An electric actuator that lifts a mower's deck swings slightly about its tail as it works. The tail eye is 20 mm wide with a 12.1 mm bore. It hangs beside a single steel lug, and its middle must lie 15 mm from the lug's face. An M8 bolt passes through lug and eye, with a washer and lock nut at the far end. What is missing is the piece between bolt and eye: the bolt has to be fully tight while the actuator still turns freely. The actuator pushes or pulls with up to 1,500 N, outdoors, in dust and rain. There are two per machine, so 800 are needed each year.

A bolt can't be both tight and a pivot, so a sleeve takes the clamping and the eye swings on the sleeve. Its 12 mm part is 20.6 mm long for a 20 mm eye, which leaves 0.3 mm of play on each side once the nut is tight. A collar of 4.7 mm sets the eye's middle 15 mm from the lug: 4.7 + 0.3 + 10.

Only one lug holds it, so the load bends it. At the collar's face 1,500 N acts at 10.3 mm, and the 12 mm section with its 8.2 mm bore sees about 116 MPa from bending. The collar is 18 mm across to give the joint a broad foot. To keep that foot from lifting, the bolt needs a little over 8 kN of preload. To keep it from sliding takes more: 1,500 N at a friction of 0.15 asks for 10 kN. So the bolt is set to 12 kN, about 19 N m on top of the lock nut's own drag. That squeezes the 12 mm section's 60 mm² with another 199 MPa, which makes about 315 MPa in all; the cold-drawn bar yields at about 375 MPa.

It is turned in one piece from 11SMnPb30 bar and zinc-plated. A chamfer of 0.5 mm helps it into the eye, and another breaks the collar's edge at the lug.

The model, in FreeCAD:

```python
"""Tail sleeve. Bolted tight to the tail lug; the actuator swings on it.

Origin where pin and collar meet; z points toward the lug, whose face is at z = 4.7.
ACTUATOR_X (the eye's middle) and TAIL_LUG_X (the lug's face) are measured from the machine's middle.
"""

import FreeCAD as App
import Part
from FreeCAD import Vector

PLAY = 0.3
SLIP_8 = 8.2
ACTUATOR_X = 282
TAIL_LUG_X = 297

TAIL_W, TAIL_PIN, TAIL_COLLAR = 20, 12, 18
TAIL_COLLAR_L, TAIL_SLEEVE_L = TAIL_LUG_X - ACTUATOR_X - TAIL_W / 2 - PLAY, TAIL_W + 2 * PLAY

collar = Part.makeCylinder(TAIL_COLLAR / 2, TAIL_COLLAR_L)
pin = Part.makeCylinder(TAIL_PIN / 2, TAIL_SLEEVE_L, Vector(0, 0, -TAIL_SLEEVE_L))
sleeve = collar.fuse(pin).removeSplitter()
ends = [e for e in sleeve.Edges
        if abs(e.CenterOfMass.z + TAIL_SLEEVE_L) < 0.001 or abs(e.CenterOfMass.z - TAIL_COLLAR_L) < 0.001]
sleeve = sleeve.makeChamfer(0.5, ends)
sleeve = sleeve.cut(Part.makeCylinder(SLIP_8 / 2, 2 * TAIL_SLEEVE_L, Vector(0, 0, -TAIL_SLEEVE_L)))

result = sleeve
Part.show(result)
```
